A drone's two arms use the same tee fitting, and each tee has a post for a satellite antenna. Only the left one gets an antenna. On the right, something has to close the post for good, so that rain and dust stay out of the arm's wiring.

The post is 26 mm across. From its top face, a recess 18 mm wide goes 2 mm down; below that an open 16 mm bore leads into the arm. The post is aluminium and stands upright.

There is no load beyond wind, vibration and knocks in a transport case. Nothing stands above it. It is in plain view, it must never fall into a rotor, and it should weigh no more than 10 g. We build 400 aircraft a year, with one post to close on each.

It never has to come off, so I glue it in and need no thread or seal.

It is turned from 6061 bar in one simple shape; 400 a year would not repay a mould. Being the same metal as the post, it grows with it in the heat.

A 17.9 mm spigot enters the 18 mm recess with 0.05 mm for glue all round. It is 1.8 mm long in a 2 mm recess, so the head lands on the post's rim and closes the joint, and spare glue has somewhere to go. The spigot's lower edge is chamfered to lead it in.

The head is 25.5 mm across, 0.25 mm inside the post's edge all round, so a small centring error doesn't overhang. It stands 5.5 mm tall, solid and with a flat top. A dish 21.5 mm wide and 3 mm deep would take out 3 g, but it would face the sky with no drain and hold 1.1 ml of rain, which can freeze and come loose as a disc of ice near the rotors. The solid cap weighs about 8.8 g, still under 10 g.

The part in OpenSCAD (millimetres):

```openscad
// Tee cap. z = 0 is the floor of the post's recess; the post's top face is at z = 2.

$fn = 96;

POST_SEAT = 18;
SEAT_T = 2;
CAP_D = 25.5;  // a flat head, as a dish would hold rain
CAP_H = 5.5;

// A solid of revolution about z, from [diameter, z] points.
module turned(profile) {
    rotate_extrude()
        polygon([for (p = profile) [p[0] / 2, p[1]]]);
}

top = SEAT_T + CAP_H;

turned([
    [0, 0.2],
    [POST_SEAT - 0.7, 0.2],
    [POST_SEAT - 0.1, 0.5],
    [POST_SEAT - 0.1, SEAT_T],
    [CAP_D, SEAT_T],
    [CAP_D, top - 0.5],
    [CAP_D - 1, top],
    [0, top]
]);
```
